- A press ram slides through a thin welded bellows, which twisting would damage. This part keeps the ram from turning.
- Datum: ram axis; z 0 is the top of the fixed flange round the ram; x is the radial direction of the keyway.
- Ram: stainless steel, 35 mm in diameter, stroke 15 mm. Its keyway is 8.05 mm wide with its floor at x 14.5, and leaves 4 mm of height for the key at both ends of the stroke.
- Flange: bore 37 mm, with two M3 threads at x 29.5 and 35.5, 5.5 mm deep.
- A plate lies 15 mm above the flange.
- The part must go in from the side, once ram and flange are in place.
- No driving torque, only stray twist from seals and assembly.
- In air, without lubrication, at an estimated 115 °C. 25 a year.

Ram, bellows and flange are already one unit when the key goes in, so it is a plain bar that slides in radially and is screwed down on the flange.

It rubs dry on a stainless ram. I chose aluminium bronze because it doesn't gall on steel. It is milled from flat bar and tumbled to take off the burrs.

The 8 mm width leaves 0.05 mm in the keyway, so the ram can hardly turn before a flank stops it. The tip ends at x 15: it enters the 35 mm ram by 2.5 mm and stays 0.5 mm off the keyway's floor, so it can't push the ram sideways. Only 3.5 mm overhangs the flange's bore, and at 4 mm thick that end is stiff.

Two screws 6 mm apart grip the bar much better against swivelling than a single one would, but they too hold it by friction: if they slipped, their 3.4 mm holes alone would let it swing nearly 4° either way. The keyway stops it sooner, because bar and ram turn opposite ways: with 0.05 mm of play over 1.5 mm of straight flank, they jam about 2° apart. By then the ram has turned by about 1°, and twisted the bellows as much. So both must be tight. The outer end, at x 39, just covers the outer screw's head.

The part in OpenSCAD (millimetres):

```openscad
// Ram key.

$fn = 96;

eps = 0.01;
CLEAR_M3 = 3.4;
KEY_W = 8;
KEY_T = 4;
KEY_RS = [15, 39];
KEY_SCREWS = [[29.5, 0], [35.5, 0]];

module bore(d, z0, z1, at = [[0, 0]]) {
    for (p = at)
        translate([p[0], p[1], z0 - eps])
            cylinder(d = d, h = z1 - z0 + 2 * eps);
}

// A box between the limits xs and ys, with upright edges of radius r.
module block(xs, ys, z0, z1, r) {
    translate([0, 0, z0])
        linear_extrude(z1 - z0)
            offset(r = r)
                offset(delta = -r)
                    translate([xs[0], ys[0]])
                        square([xs[1] - xs[0], ys[1] - ys[0]]);
}

difference() {
    block(KEY_RS, [-KEY_W / 2, KEY_W / 2], 0, KEY_T, r = 0.5);
    bore(CLEAR_M3, 0, KEY_T, KEY_SCREWS);
}
```
